Where a servo motor's power lead enters the top of its housing, it needs a rigid cover that also takes any pull on it. Datum: the housing's top face, Z up; X 0 at the front of the rubber seal, running along the lead.

- Rubber seal: sole 1.1 mm thick, works at 0.8 mm, with a 4.8 mm hole round each screw; its neck round the lead is 7.8 mm wide, top at Z 9.4.
- Lead: axis at Z 5.5. A crimped flange, 8.7 mm across, has its front at X 3.1, with rubber ahead of it. Worst pull is 60 N, toward -X.
- Jacket ends at X 6.5; four 1.5 mm cores then turn down, with bends of 4.5 mm, into an opening centred at X 14.9.
- Fixing: M2.5 threads at X 13.2, Y ±11.75.
- Stay below Z 15.
- Live cores inside; hot housing, knocks, spray.
- 20,000 a year.

With live cores inside, an insulating, flame-retardant hood is the safe choice: PA6 with 30% glass, V0, moulded with 1.6 mm walls. It is open below and narrows upward, so it leaves the mould without slides. Beside each screw the recess for the head thins the side wall to 0.65 mm. The head fills the recess and shields that spot from knocks, and the cores have insulation of their own.

The crimped flange sets the height. Its top is at Z 9.85; the roof's underside lies at 9.9 and its top at 11.5.

The front wall has an arched notch, open at the foot, so the hood drops over a lead already in place. It is 7.6 mm wide at most, which squeezes the rubber neck and is narrower than the 8.7 mm flange, so the flange cannot pull through.

Two lobes carry the screws, 4.8 mm high, flared into the side walls. Under each a foot stands 0.8 mm proud and bottoms on the housing, so tightening cannot crush the seal. The pull tips the hood by 60 × 5.5 = 330 N mm. If it rocks on the front edges of the feet, 2.3 mm from the screws, each screw takes 330 / (2 × 2.3) = 72 N, which is little for an M2.5.

The part in CadQuery (millimetres):

```python
"""Power hood. Z 0 is the rim that presses on the seal, 0.8 mm above the housing's top face; X and Y are the brief's."""

import math
import cadquery as cq

M25_CLEAR = 2.9
HOOD_WALL = 1.6
SOLE_GAP = 0.8
EAR_D = 6.8
FOOT_D = 4.6
NECK_WALL = 0.6
POWER_HOOD = dict(levels=[(0, 19.5, 21), (4.8, 19.3, 20.2), (10.7, 17.6, 14.4)], ear=(13.2, 11.75), ear_h=4.8, flare=22,
                  lead=6.2, axis=5.5)


def slope(degrees):
    return math.tan(math.radians(degrees))


def mirrored(points):
    return [(x, -y) for x, y in reversed(points)]


def hood_body(hood, inset=0):
    """The hood's outer shape, or with inset the room inside it."""
    top = hood["levels"][-1][0]
    sections = []
    for z, length, width in hood["levels"]:
        front = z * slope(1.5) + inset
        back = length - inset
        section = cq.Sketch().rect(back - front, width - 2 * inset).vertices().fillet(0.8 if inset else 1.6)
        sections.append(section.moved(cq.Location(((front + back) / 2, 0, min(z, top - inset)))))
    body = cq.Workplane("XY").placeSketch(*sections).loft(ruled=True)
    return body.faces(">Z").edges().fillet(0.5 if inset else 1.2)


def hood_ears(hood):
    """Two lobes for the screws, which flare into the side walls."""
    (x, y), root = hood["ear"], hood["levels"][0][2] / 2 - 1
    tip = y + EAR_D / 2
    half = lambda at: EAR_D / 2 * slope(45 - hood["flare"] / 2) + (tip - at) * slope(hood["flare"])
    side = [(x + half(root), root), (x + half(tip), tip), (x - half(tip), tip), (x - half(root), root)]
    lobes = cq.Sketch().polygon(side + mirrored(side) + side[:1]).vertices(">Y or <Y").fillet(EAR_D / 2 - 0.2)
    return cq.Workplane("XY").placeSketch(lobes).extrude(hood["ear_h"], taper=1.5)


def ear_cones(hood, z, bottom_radius, top_radius, height):
    """A cone on each screw's axis, standing on z."""
    x, y = hood["ear"]
    cone = cq.Solid.makeCone(bottom_radius, top_radius, height)
    return (
        cq.Workplane("XY", origin=(0, 0, z))
        .pushPoints([(x, -y), (x, y)])
        .eachpoint(lambda loc: cone.moved(loc), True)
    )


def hood_outside(hood):
    return hood_body(hood).union(hood_ears(hood)).cut(ear_cones(hood, hood["ear_h"], 2.6, 2.9, 10))


hood = POWER_HOOD

neck, axis = hood["lead"] / 2 + NECK_WALL, hood["axis"] - SOLE_GAP
notch = (
    cq.Sketch()
    .polygon([(-neck - 0.1, 0), (neck + 0.1, 0), (neck - 0.05, axis + neck), (0.05 - neck, axis + neck), (-neck - 0.1, 0)])
    .vertices(">Y")
    .fillet(neck - 0.1)
)

result = (
    hood_outside(hood)
    .cut(hood_body(hood, HOOD_WALL))
    .cut(cq.Workplane("YZ", origin=(-1, 0, 0)).placeSketch(notch).extrude(HOOD_WALL + 2.2))
    .union(ear_cones(hood, -SOLE_GAP, FOOT_D / 2 - 0.03, FOOT_D / 2, SOLE_GAP))
    .cut(ear_cones(hood, -SOLE_GAP, M25_CLEAR / 2 + 0.06, M25_CLEAR / 2, SOLE_GAP + hood["ear_h"]))
)
```
